As the right end wall of a sideboard, this upright carries a door and one end of a shelf; it stands 670 mm high between top and bottom boards and is 322 mm deep, including a 0.5 mm decor strip in front. From the front edge, 6 mm dowels enter both ends 19 mm at 40 and 274 mm; at 72 and 242 mm, top bolts run to 15 mm cams, 11.5 mm thick, centred 34 mm down, and 4 mm screws enter 25 mm from below. On the inner face, 5 mm shelf pegs, 7 mm long, sit at 28 and 284 mm, 10.5 mm below mid height, 4 mm hinge-plate screws enter 11 mm at 37 mm, 236 and 268 mm above and below mid height, and a 3 mm back, slid in from the lower end, enters 5.5 mm at 313 to 316 mm. A push on the open door pulls each hinge screw with 680 N; yearly need, 20,000.

Everything that meets this wall between its ends does so on the inner face, so the router machines that face only and the outer face stays clean. The board is 15 mm MDF with a printed decor, sawn 670 × 321.5 mm.

The groove for the back is 3.6 mm wide, 6 mm deep and open at both ends, so the back can slide in lengthwise. Cam bores are 12 mm deep and leave 3 mm outside. Peg holes stop at 9 mm, which clears the 7 mm peg without coming near the outer face.

The hinge screws are the critical point. Their 2.8 mm pilots are 11.5 mm deep, enough for the full 11 mm of thread. At 680 N a screw, the hold in MDF has to be proved by a pull test.

The end holes are drilled in a jig on the middle of the edge. The 8 mm bolt holes run 34 mm down to the cams' centres.

The model, in OpenSCAD:

```openscad
// Right side.

$fn = 96;

DEPTH = 340;
HEIGHT = 800;
LEG_H = 100;
T = 15;
STANDOFF = 3;  // shut door to carcass
CASE_D = DEPTH - T - STANDOFF;
CASE_H = HEIGHT - LEG_H;
UPRIGHT_H = CASE_H - 2 * T;
BORE_DEPTH = 12;  // leaves 3 mm of board
BACK_T = 3;
BACK_RECESS = 6;
GROOVE_W = 3.6;
GROOVE_DEPTH = 6;
BACK_Y = CASE_D - BACK_RECESS - BACK_T;  // its front face
GROOVE_Y = BACK_Y + BACK_T / 2;
DOWEL_Y = [40, 274];
JOINT_Y = [72, 242];  // a dowel 32 from each cam or screw
DOWEL_D = 6;
DOWEL_EDGE_DEPTH = 20;
CAM_D = 15;
CAM_EDGE = 34;
BOLT_BORE = 8;
PILOT_D = 2.8;
BOTTOM_PILOT_DEPTH = 27;
PILOT_DEPTH = 11.5;
SHELF_PLAY = 1;
SHELF_D = BACK_Y - SHELF_PLAY;
PEG_D = 5;
PEG_DEPTH = 9;
LEDGE_UP = 3;
PEG_INSET = 28;  // a load 25 from the edge still falls between the ledges
PEG_Y = [PEG_INSET, SHELF_D - PEG_INSET];
PEG_DROP = T / 2 + LEDGE_UP;
BAND_T = 0.5;
SIDE_CUT = [UPRIGHT_H, CASE_D - BAND_T];
HINGE_Z = [-252, 252];  // from mid height
PLATE_SLOTS = [[-16, 37], [16, 37]];
PLATE_PILOTS = [for (z = HINGE_Z, s = PLATE_SLOTS) [z + s[0], s[1]]];
eps = 0.01;

// A panel as it leaves the saw, set back by the band on its front edge.
module sawn(cut) {
    // bored face on z = 0, front edge on y = 0
    translate([-cut[0] / 2, BAND_T, -T])
        cube([cut[0], cut[1], T]);
}

// A blind hole down from z = 0.
module bore(d, deep) {
    translate([0, 0, -deep])
        cylinder(d = d, h = deep + eps);
}

module bores(places, d, deep) {
    for (p = places)
        translate(p) bore(d, deep);
}

function cam_bores(up) = [for (y = JOINT_Y) [up * (UPRIGHT_H / 2 - CAM_EDGE), y]];

function peg_holes(up) = [for (y = PEG_Y) [-up * PEG_DROP, y]];

// End, places, diameter and depth of the holes in an upright's ends.
function end_holes(up) = [
    [up, DOWEL_Y, DOWEL_D, DOWEL_EDGE_DEPTH],
    [-up, DOWEL_Y, DOWEL_D, DOWEL_EDGE_DEPTH],
    [up, JOINT_Y, BOLT_BORE, CAM_EDGE],
    [-up, JOINT_Y, PILOT_D, BOTTOM_PILOT_DEPTH]
];

// The board with its cam, peg and end holes; up * x points to the top.
module upright(cut, up, peg_depth) {
    difference() {
        sawn(cut);
        bores(cam_bores(up), CAM_D, BORE_DEPTH);
        bores(peg_holes(up), PEG_D, peg_depth);
        for (h = end_holes(up), y = h[1])
            translate([h[0] * UPRIGHT_H / 2, y, -T / 2])
                rotate([0, h[0] * 90, 0])
                    bore(h[2], h[3]);
    }
}

module groove() {
    translate([-UPRIGHT_H / 2 - eps, GROOVE_Y - GROOVE_W / 2, -GROOVE_DEPTH])
        cube([UPRIGHT_H + 2 * eps, GROOVE_W, GROOVE_DEPTH + eps]);
}

up = 1;

difference() {
    upright(SIDE_CUT, up, PEG_DEPTH);
    groove();
    bores(PLATE_PILOTS, PILOT_D, PILOT_DEPTH);
}
```
